The neck servo of a desk robot stands still on top of the torso, shaft up, and this part carries it. Datum: the middle of its case, on the shaft.

- Servo: 25 mm wide, 34 high, 10 mm ahead of the shaft and 35 behind, with a rib 14 x 1 mm on top. M2 holes 10.25 mm either side, 29 mm back on top, 32.75 underneath. The plug under it, 8.6 mm wide, sits 5.2 mm to the right of the shaft and 15 mm behind it, and needs 9.5 mm below the case.
- A strap 23 mm wide round its nose reaches 27 mm down and swings ±75°. Its lower screws, on a 14 mm circle, are driven from below. The head's yoke turns with the strap and passes over the servo, its underside 20.5 mm above the datum.
- Torso: the open top is 82 x 40 mm, its rim 39 mm below the datum. Side ledges lie 10 mm under the rim. M3 screws enter 5 mm under it: two each from front and back, 30 mm either side, and one from each side.

Three leads, up to 3.5 mm thick, drop into the torso on the right and need a smooth edge, and two of them an anchor. Worst load is 25 N sideways, 65 mm up. Yearly need: 50.

The torso's top is closed by a deck of 81.6 x 39.6 x 10 mm, 0.2 mm clear all round. Ten millimetres matches the ledges and leaves plastic above and below the six M3 screws that enter its edges.

Since the strap sweeps the front and sides, the servo is held by its tail in a sleeve 32 mm wide, on a neck that leans back from the deck. Behind the plug's notch the neck is still 32 x 10 mm or more. A 25 N push acts about 92 mm above that, so it sees 2,300 / 533 mm³, about 4 N/mm². A low dome in front stays 3 mm under the strap, and a Ø21 mm bore through dome and deck reaches the strap's lower screws.

On the right a slot of 17 x 22 mm passes the leads over an edge rounded 1.5 mm. A lug left in the slot takes the side screw, and a tab underneath has a tunnel for a cable tie.

I print it in PETG on the deck's front edge, which stands the sleeve upright. The sleeve then begins 40 mm above the bed and the tab 15 mm, so both need support under them.

The model, in build123d:

```python
"""Neck pedestal."""

from build123d import *

TORSO_Z = 247
NECK_Z = 422
NECK_TRAVEL = 75
SLIP = 0.2
M3_PILOT = 2.5
M3_CLEAR = 3.4
M3_SINK = 6.8
M2_CLEAR = 2.3
M2_SINK = 4
LONG = 16
CAP_SCREW = 10
SERVO_W = 25
SERVO_H = 34
RIB_W = 14
RIB_H = 1
HORN_D = 20
CASE_X = 10.25
CASE_Y_TOP = 29
CASE_Y_BOTTOM = 32.75
PORT_X = 5.2
PLUG_W = 8.6
DISC_ACCESS = HORN_D + 1  # a bore that lets the strap's four lower screws through
SLEEVE_W, SLEEVE_FROM, SLEEVE_TO, SLEEVE_WALL, SLEEVE_ROUND, SLEEVE_EDGE = 32, 20, 37, 2.5, 1.5, 0.5
SLEEVE_TOP = SERVO_H / 2 + SLEEVE_WALL
STRAP_W = 23
STRAP_ROOM, OVERRUN, LEAD_ROOM = 0.6, 3, 9.5  # play round the strap, degrees free beyond the travel, room under the servo for its plug and lead
STEM_W = 26
TIE_W = 2.5
TIE_T = 1
TIE_SPAN = 5.4
TIE_BRIDGE = 2.5
TIE_ROOM = 0.6
POWER_WIRE = 1.8
USB_LEAD = 3.5
TORSO_H = 136
PANEL_X, PANEL_Y = 41, 20  # half the width and half the depth of the torso's open top
TOP_SCREW_X = 30
TOP_SCREW_Y = 28
TOP_SCREW_Z = 131
SHOULDER_SCREW_X = PANEL_X + 3  # the head seats in 3 mm of wall
DECK = TORSO_Z + TORSO_H - NECK_Z
DECK_T, DOME_H, NECK_STEM_FRONT, PEDESTAL_BACK = 10, 9, 9.5, 33
LEAD_SLOT_AT, LEAD_SLOT, SLOT_LUG, SLOT_ROUND = (-30, 0), (17, 22), (15, 7), 1.5  # the lug takes the M3 screw from the right side
TAB_Y, TAB_W, TAB_T, TAB_H = 2, 14, 7, 10  # under the deck, for a cable tie
HIGH = (Align.CENTER, Align.CENTER, Align.MAX)
SIDES = (-1, 1)


def seat(point, out):
    """Where a screw's head bears; z points out of the work."""
    return Plane(origin=point, z_dir=out).location


def moved(by, seats):
    return [by * s for s in seats]


def block(xs, ys, zs, mode=Mode.ADD):
    with Locations((min(xs), min(ys), min(zs))):
        Box(*(abs(b - a) for a, b in (xs, ys, zs)), align=Align.MIN, mode=mode)


def span(width):
    return -width / 2, width / 2


def bore(seats, d, depth, above=0):
    with Locations(*[s * Pos(0, 0, above) for s in seats]):
        Cylinder(d / 2, depth + above, align=HIGH, mode=Mode.SUBTRACT)


def countersink(seats, depth, clear=M3_CLEAR, sink=M3_SINK, above=4):
    with Locations(*seats):
        Cone(clear / 2, sink / 2, (sink - clear) / 2, align=HIGH, mode=Mode.SUBTRACT)
    bore(seats, clear, depth)
    bore(seats, sink, 0, above)


def pilot(seats, screw, d=M3_PILOT):
    bore(seats, d, screw + 1.5)


def case_seats(side):
    return [seat((s * CASE_X, CASE_Y_TOP if side > 0 else CASE_Y_BOTTOM, side * SLEEVE_TOP), (0, 0, side)) for s in SIDES]


def tie_at(point, into, along):
    """Where a cable tie holds leads down on a face: y points into the work, z along the leads."""
    return Plane(origin=point, x_dir=Vector(into).cross(Vector(along)), z_dir=along).location


def tie_loop(thickness, width, play=0):
    """A band round the leads and a bridge in the print."""
    with BuildPart() as loop:
        with BuildSketch():
            with Locations((0, (TIE_BRIDGE - USB_LEAD) / 2)):
                for grown, mode in ((thickness, Mode.ADD), (play, Mode.SUBTRACT)):
                    RectangleRounded(TIE_SPAN + 2 * grown, TIE_BRIDGE + USB_LEAD + 2 * grown, POWER_WIRE / 2 + grown, mode=mode)
        extrude(amount=width / 2, both=True)
    return loop.part


def tie_tunnel(at):
    add(at * tie_loop(TIE_T + TIE_ROOM, TIE_W + TIE_ROOM), mode=Mode.SUBTRACT)


TORSO_ON_NECK = Pos(0, 0, TORSO_Z - NECK_Z)
SLOT_WALL = LEAD_SLOT_AT[0] + LEAD_SLOT[0] / 2
DECK_TIE = tie_at((SLOT_WALL, TAB_Y, DECK - DECK_T - TAB_H / 2), (1, 0, 0), (0, 0, 1))
TOP_SEATS = {y: [seat((s * TOP_SCREW_X, y * TOP_SCREW_Y, TOP_SCREW_Z), (0, y, 0)) for s in SIDES] for y in SIDES}
SHOULDER_SEATS = {s: seat((s * SHOULDER_SCREW_X, 0, TOP_SCREW_Z), (s, 0, 0)) for s in SIDES}


def sleeve(travel, floor, notch_from):
    """Cuts the servo's pocket, its screw holes, the way for its plug and lead, and the room in which the strap swings."""
    half, swing = SERVO_H / 2, STRAP_W / 2 + STRAP_ROOM
    block(span(SERVO_W + 2 * SLIP), (0, SLEEVE_TO), (-half, half + SLIP), Mode.SUBTRACT)
    block(span(RIB_W + 2 * SLIP), (0, SLEEVE_TO), (half, half + RIB_H + SLIP), Mode.SUBTRACT)
    with BuildSketch(Plane.XZ.offset(-SLEEVE_FROM)) as mouth:
        with Locations((0, 0.6)):
            Rectangle(SERVO_W + 2 * SLIP + 1, SERVO_H + SLIP + 0.2)
    extrude(mouth.sketch, amount=-0.6, taper=45, mode=Mode.SUBTRACT)
    block([v - PORT_X for v in span(PLUG_W + 1)], (0, SLEEVE_FROM), (-half - LEAD_ROOM, -half), Mode.SUBTRACT)
    with BuildSketch(Plane.YZ.offset(-PORT_X)) as notch:
        with Locations((SLEEVE_FROM, -half)):
            Rectangle(SLEEVE_FROM - notch_from, LEAD_ROOM, align=Align.MAX)
        fillet(notch.vertices().group_by(Axis.Y)[0], 2)
    extrude(notch.sketch, amount=-SLEEVE_W, mode=Mode.SUBTRACT)
    with BuildSketch(Plane.XY.offset(floor)) as swept:
        Circle(swing)
        for s in SIDES:
            Rectangle(2 * swing, STRAP_W, rotation=s * (travel + OVERRUN), align=(Align.CENTER, Align.MAX))
    extrude(swept.sketch, amount=-floor, mode=Mode.SUBTRACT)
    for side in SIDES:
        countersink(case_seats(side), SLEEVE_WALL + SLIP, M2_CLEAR, M2_SINK, above=25)


half, front, dome = SERVO_H / 2, SLIP - PANEL_Y, DECK + DOME_H
with BuildPart() as part:
    block(span(2 * (PANEL_X - SLIP)), span(2 * (PANEL_Y - SLIP)), (DECK - DECK_T, DECK))
    chamfer(part.edges().group_by(Axis.Z)[0], 0.5)
    with BuildSketch(Plane.YZ):  # dome in front, and the neck that leans back to the sleeve
        with BuildLine():
            ThreePointArc((front, DECK), (front / 2 - 1, dome - 2.6), (0, dome))
            Polyline((0, dome), (SLEEVE_FROM, dome), (SLEEVE_FROM, -SLEEVE_TOP), (PEDESTAL_BACK, -SLEEVE_TOP))
            ThreePointArc((PEDESTAL_BACK, -SLEEVE_TOP), (PEDESTAL_BACK - 4, DECK + 9), (-front, DECK))
            Line((-front, DECK), (front, DECK))
        make_face()
    extrude(amount=SLEEVE_W / 2, both=True)
    block(span(STEM_W - 1), (NECK_STEM_FRONT, SLEEVE_FROM), (dome, -half))
    with BuildSketch(Plane.XZ.offset(-SLEEVE_FROM)) as frame:
        Rectangle(SLEEVE_W, 2 * SLEEVE_TOP)
        fillet(frame.vertices().group_by(Axis.Y)[-1], SLEEVE_ROUND)
    extrude(amount=SLEEVE_FROM - SLEEVE_TO)
    fillet(part.edges().group_by(Axis.Y)[-1].filter_by(lambda e: e.center().Z > -half), SLEEVE_EDGE)
    sleeve(NECK_TRAVEL, dome, 0)
    bore([Pos(0, 0, dome)], DISC_ACCESS, DOME_H + DECK_T)
    with BuildSketch(Plane.XY.offset(DECK)):
        with Locations(LEAD_SLOT_AT):
            RectangleRounded(*LEAD_SLOT, 3)
        with Locations((LEAD_SLOT_AT[0] - LEAD_SLOT[0] / 2, 0)):
            RectangleRounded(*SLOT_LUG, 2, mode=Mode.SUBTRACT)
    extrude(amount=-DECK_T, mode=Mode.SUBTRACT)
    fillet(part.edges(Select.LAST).filter_by(Plane.XY).group_by(Axis.Z)[-1].filter_by(lambda e: abs(e.center().X - LEAD_SLOT_AT[0]) < LEAD_SLOT[0] / 2 + 0.1), SLOT_ROUND)  # the leads bend over this edge
    block((SLOT_WALL, SLOT_WALL + TAB_T), [TAB_Y + v for v in span(TAB_W)], (DECK - DECK_T - TAB_H, DECK - DECK_T))
    tie_tunnel(DECK_TIE)
    pilot(moved(TORSO_ON_NECK, TOP_SEATS[-1] + TOP_SEATS[1]), LONG)
    pilot(moved(TORSO_ON_NECK, SHOULDER_SEATS.values()), CAP_SCREW)

result = part.part
```
